This part joins a syrup pump's head to its piston and carries the syrup up between them. Heights are from its foot, which takes a 12.3 mm piston plug, 7 mm long. The head's socket is 11.8 mm across, from 76.7 mm up to a shoulder at 89.7 mm, with a small inner bead 1 mm from its mouth. A 6 mm glass ball is the outlet valve; a stud in the head ends 0.3 mm below that shoulder and must leave it 2 to 3 mm of lift. A soft fixed guide has a 12.4 mm bore and, with the pump raised, its lower end is at 34.7 mm, with a 45° mouth. There the stem must shut the air gap and stop, even if the spring throws it up dry. The chamber's bore is 17.5 mm; it is pushed with up to 160 N. Needed: 1,000,000 a year.

Long, straight and stiff, with a passage inside: a tube moulded in PP, lying between two mould halves with a core from each end. The cores meet under the outlet seat.

The 12 mm shaft runs in the guide with 0.2 mm a side, which leaves the air its way. A 45° cone closes that gap at the top of the travel. A cone alone would wedge the soft guide open under a blow, so a flat flange, 16 mm across and 1.4 mm thick, lies 0.2 mm below the guide's end and catches it.

The top is 0.2 mm tight in the head, with a shallow groove for the bead. Its thinnest ring, 11.5 mm outside and 9.3 mm inside, carries 160 N at about 4.4 MPa. The ball sits on a 40° half-angle cone over a 4.2 mm hole, between four guide ribs, and lifts 2.5 mm.

The part in CadQuery (millimetres):

```python
"""Stem. Its cone seats in the gland's sleeve and shuts the vent at rest; the flange just below stops a plunger that springs up.
Its tapered top is pressed and snapped into the head."""

from math import radians, tan
import cadquery as cq

DRAFT, LONG_DRAFT = 1, 0.6  # degrees; the second on long cores
PLAY = 0.2  # a side, where pieces run in each other or must click home
RISE = 38  # of the plunger, from locked to raised
FLANGE_Z = 100
FLANGE_T = 1.5
NECK_H = 10
SEAT_ANGLE = 40
OUTLET_BALL, OUTLET_HOLE, OUTLET_MOUTH = 6, 4.2, 9.2
LIP_Z = 21
SKIRT_L = 5
WEB_T = 1.6
PLUG_D = 12
STEM_D, STEM_BORE, FOOT_D, SEAT_DEPTH = 12, 8, 14.6, 5
STOP_D, STOP_T = 16, 1.4  # its stop flange
BARB, BARB_L = 0.24, 1.6  # a bead in the hub snaps into the stem's groove
COLLAR_T = 1.6
SLEEVE_L = 13
SLEEVE_SEAT = 0.5
HUB_L = 9
HUB_STEP = 4


def seat_depth(mouth, hole):
    return (mouth - hole) / 2 / tan(radians(SEAT_ANGLE))


FLANGE_TOP = FLANGE_Z + FLANGE_T
NECK_TOP = FLANGE_TOP + NECK_H
COLLAR_Z = NECK_TOP + PLAY + COLLAR_T
STEM_Z = LIP_Z + SKIRT_L + WEB_T
STEM_L = COLLAR_Z + HUB_STEP - STEM_Z
STOP_Z = COLLAR_Z - SLEEVE_L + SLEEVE_SEAT + PLAY - RISE - STEM_Z
LAND_Z = STOP_Z - SLEEVE_SEAT - 2 * PLAY  # the stop flange's face, just clear of the sleeve's end when the cone is seated


def profile(*points):
    """Half a section of a round piece, through corners (diameter, height)."""
    return cq.Workplane("XZ").polyline([(d / 2, z) for d, z in points]).close()


def taper(length, angle=LONG_DRAFT):
    """What a draft adds to a diameter over that length."""
    return 2 * length * tan(radians(angle))


mouth = STEM_L - SEAT_DEPTH
seat = mouth - seat_depth(OUTLET_MOUTH, OUTLET_HOLE)
low, high = STOP_Z - 4.5, seat - 2
hub, groove = STEM_L - HUB_L - HUB_STEP, STEM_D - 2 * BARB
stem = profile(
    (0, 0), (FOOT_D, 0), (FOOT_D, LAND_Z - STOP_T), (STOP_D, LAND_Z - STOP_T + 0.05), (STOP_D, LAND_Z - 0.05),
    (STEM_D + 2 * (STOP_Z - LAND_Z), LAND_Z), (STEM_D, STOP_Z), (STEM_D, hub),
    (groove, hub + 0.4), (groove, hub + BARB_L - 0.4), (STEM_D, hub + BARB_L),
    (STEM_D - taper(STEM_L - hub - BARB_L - 1), STEM_L - 1), (groove, STEM_L), (0, STEM_L),
).revolve(360, (0, 0), (0, 1))

# Passage: seat for the piston, tapered bore, outlet seat and the ball's chamber
passage = profile(
    (0, 0), (PLUG_D, 0), (PLUG_D - taper(low), low), (STEM_BORE + taper(high - STOP_Z), STOP_Z - 1),
    (STEM_BORE, high), (OUTLET_HOLE, seat - 1), (OUTLET_HOLE, seat),
    (OUTLET_MOUTH, mouth), (OUTLET_MOUTH + taper(SEAT_DEPTH), STEM_L), (0, STEM_L),
).revolve(360, (0, 0), (0, 1))
passage = passage.edges(cq.selectors.NearestToPointSelector((0, 0, high))).fillet(0.5)

ribs = (  # ribs that guide the ball
    cq.Workplane("XY", origin=(0, 0, mouth - 1.8))
    .polarArray(OUTLET_BALL / 2 + PLAY, 0, 360, 4)
    .rect(2, 1.1, centered=(False, True))
    .extrude(SEAT_DEPTH + 1, taper=DRAFT)
)

result = stem.cut(passage).union(ribs)
```
